Design the measuring tube of a disposable 10 mL pipette, of which 10 million are needed a year. It spans 285.5 mm between the shoulders of two clear polystyrene end pieces, 9.76 mm across at the bottom and 9.9 mm at the top, whose spigots are made for a 7.84 mm bore and must join it airtight; the lower piece holds 0.619 mL up to 1.6 mm above the tube's lower end. Users read watery liquid through the wall in 0.1 mL steps, from 0.7 to 12.5 mL, with 10 mL correct to 0.2 mL, and the tube must pass a 14.5 mm vessel mouth, bear a 50 N pinch between finger pads 20 mm long, and take 2 N sideways applied 35 mm below its lower end while its top is held.

The scale needs a constant bore, so this is one extruded section, gauged and cut square. Clear medical polystyrene shows the liquid and welds to the end pieces.

The outside is 9.8 mm, close to both shoulders, which leaves a 0.98 mm wall. The pinch bends it with about 22 MPa, against about 45 MPa for the plastic. The lean gives 641 N mm at the top end, or 12 MPa.

A bore area of 48.3 mm² puts the marks 2.07 mm apart. Counting the 0.619 mL below, they run from 3.3 to 247.5 mm above the lower end, with the 10 mL mark at 195.8 mm.

A hot-foil die presses them in after the ends are welded on. They are only 0.05 mm deep and round-bottomed, to keep the notch mild. Tenths, halves and wholes span 60°, 120° and 200° up to 10 mL. Above it they shrink to 30°, 40° and 50°, so the extra range looks different.

Bare marks have to be counted, and a user can be a whole millilitre out. So the die also presses in a figure 2.5 mm high at each whole mark, 60° to 100° round from the middle, where the shorter marks leave 3.4 mm free. Up to 10 mL the figure stands just above its mark, which runs on beneath it. The marks above 10 mL end at 60°, so there the figure stands level with its mark; any higher, it would sit beside the next tenth. The figures give what has run out from 10 mL: 9 at 1 mL held, 0 at 10 mL and -2 at 12 mL.

The figures are made of straight strokes, as deep and as round-bottomed as the marks. Pinched over a figure, the wall has at most 13 MPa of tension on its outside, which an upright stroke about doubles, to 26 MPa.

CAD program (FreeCAD, mm):

```python
"""Barrel. Along X from its lower end, the middle of the main scale on top."""

import math
import FreeCAD as App
import Part
from FreeCAD import Vector

LENGTH = 345
BARREL_D = 9.8
BORE = 7.84  # 20.7 mm to the millilitre; gauged to +-0.05, which is 0.12 mL of the 0.2 allowed
BAND_L = 1
LEAD_L = 0.6
TIP_L = 35
CONE_L = 34  # height of the tip's inner cone
ORIFICE = 1.5
KNEE_D = 6.8  # top of the tip's inner cone
FUNNEL_FOOT_D, FUNNEL_D = 6.85, 7.25  # drains the barrel into the tip
COLLAR_L = 3
STEM_L = 21.5
NOMINAL_ML = 10
DIVISIONS = 10  # to the millilitre
FIRST_TICK, LAST_TICK = 7, 125  # divisions held at the lowest and highest marks, which stand for 9.3 and -2.5 mL run out from 10 mL
TICK_DEPTH = 0.05  # rounded impression of the hot-foil die
TICK_WIDTHS = {"tenth": 0.3, "half": 0.3, "whole": 0.4}
MAIN_ARCS = {"tenth": (-30, 30), "half": (-60, 60), "whole": (-100, 100)}
NEGATIVE_ARCS = {"tenth": (30, 60), "half": (20, 60), "whole": (10, 60)}
FIGURE_H, FIGURE_LINE = 2.5, 0.3
FIGURE_RISE = 0.6  # from a whole mark of the main scale to the foot of its figure
LEFT, RIGHT = 82, 66  # degrees round the barrel of a figure's uprights, seen with the tip down
BAR_ARC = (RIGHT + 3, LEFT - 3)  # bars stop just short of the uprights
MINUS_ARC = (88, 98)
FIGURES = [  # 0 to 9: uprights with their start and end, then bars, in half heights from the foot
    ([(LEFT, 0, 2), (RIGHT, 0, 2)], [0, 2]),
    ([(LEFT, 0, 2)], []),
    ([(LEFT, 0, 1), (RIGHT, 1, 2)], [0, 1, 2]),
    ([(RIGHT, 0, 2)], [0, 1, 2]),
    ([(LEFT, 1, 2), (RIGHT, 0, 2)], [1]),
    ([(LEFT, 1, 2), (RIGHT, 0, 1)], [0, 1, 2]),
    ([(LEFT, 0, 2), (RIGHT, 0, 1)], [0, 1, 2]),
    ([(RIGHT, 0, 2)], [2]),
    ([(LEFT, 0, 2), (RIGHT, 0, 2)], [0, 1, 2]),
    ([(LEFT, 1, 2), (RIGHT, 0, 2)], [0, 1, 2]),
]
TIP_SPIGOT_L = BAND_L + LEAD_L
MOUTH_L = COLLAR_L + STEM_L
COLLAR_Z = LENGTH - MOUTH_L
BARREL_L = COLLAR_Z - TIP_L
TIP_INSIDE = [(ORIFICE / 2, 0), (KNEE_D / 2, CONE_L), (FUNNEL_FOOT_D / 2, TIP_L + BAND_L), (FUNNEL_D / 2, TIP_L + TIP_SPIGOT_L)]
TIP_VOLUME = sum(math.pi / 3 * (z1 - z0) * (r0**2 + r0 * r1 + r1**2) for (r0, z0), (r1, z1) in zip(TIP_INSIDE, TIP_INSIDE[1:]))
BORE_AREA = math.pi / 4 * BORE**2
TICK_PITCH = round(1000 / DIVISIONS / BORE_AREA, 2)
ZERO_TICK = NOMINAL_ML * DIVISIONS
TICKS = range(FIRST_TICK, LAST_TICK + 1)


def tick_place(n):
    """How far from the barrel's lower end the meniscus stands over n divisions of liquid."""
    return TIP_SPIGOT_L - TIP_VOLUME / BORE_AREA + n * TICK_PITCH


def tick_form(n):
    """The width of tick n, and where it starts and ends round the barrel."""
    kind = "whole" if n % DIVISIONS == 0 else "half" if 2 * n % DIVISIONS == 0 else "tenth"
    arcs = MAIN_ARCS if n <= ZERO_TICK else NEGATIVE_ARCS
    start, end = arcs[kind]
    return TICK_WIDTHS[kind], start, end


def die_edge(x, width):
    """Radius and centre of the die's rounded edge for a line of this width at x."""
    radius = width**2 / (8 * TICK_DEPTH) + TICK_DEPTH / 2
    return radius, Vector(x, 0, BARREL_D / 2 - TICK_DEPTH + radius)


def line_round(x, width, start, end):
    """A line round the barrel at x, from and to these degrees."""
    radius, centre = die_edge(x, width)
    profile = Part.Face(Part.Wire(Part.makeCircle(radius, centre, Vector(0, -1, 0))))
    profile = profile.rotated(Vector(0, 0, 0), Vector(1, 0, 0), -end)
    return profile.revolve(Vector(0, 0, 0), Vector(1, 0, 0), end - start)


def line_along(x, width, length, turn):
    """A line along the barrel from x, this many degrees round it."""
    radius, centre = die_edge(x, width)
    line = Part.makeCylinder(radius, length, centre, Vector(1, 0, 0))
    return line.rotated(Vector(0, 0, 0), Vector(1, 0, 0), -turn)


barrel = Part.makeCylinder(BARREL_D / 2, BARREL_L).cut(Part.makeCylinder(BORE / 2, BARREL_L))
barrel = barrel.rotated(Vector(0, 0, 0), Vector(0, 1, 0), 90)

ticks = [line_round(tick_place(n), *tick_form(n)) for n in TICKS]

figures = []
for n in TICKS:
    if n % DIVISIONS == 0:
        run_out = (ZERO_TICK - n) // DIVISIONS
        # Above 10 mL the marks end beside the figures, which stand level with them
        foot = tick_place(n) + (FIGURE_RISE if n <= ZERO_TICK else -FIGURE_H / 2)
        uprights, bars = FIGURES[abs(run_out)]
        for turn, low, high in uprights:
            figures.append(line_along(foot + low * FIGURE_H / 2, FIGURE_LINE, (high - low) * FIGURE_H / 2, turn))
        for bar in bars:
            figures.append(line_round(foot + FIGURE_LINE / 2 + bar * (FIGURE_H - FIGURE_LINE) / 2, FIGURE_LINE, *BAR_ARC))
        if run_out < 0:
            figures.append(line_round(foot + FIGURE_H / 2, FIGURE_LINE, *MINUS_ARC))

result = barrel.cut(ticks + figures)
Part.show(result)
```
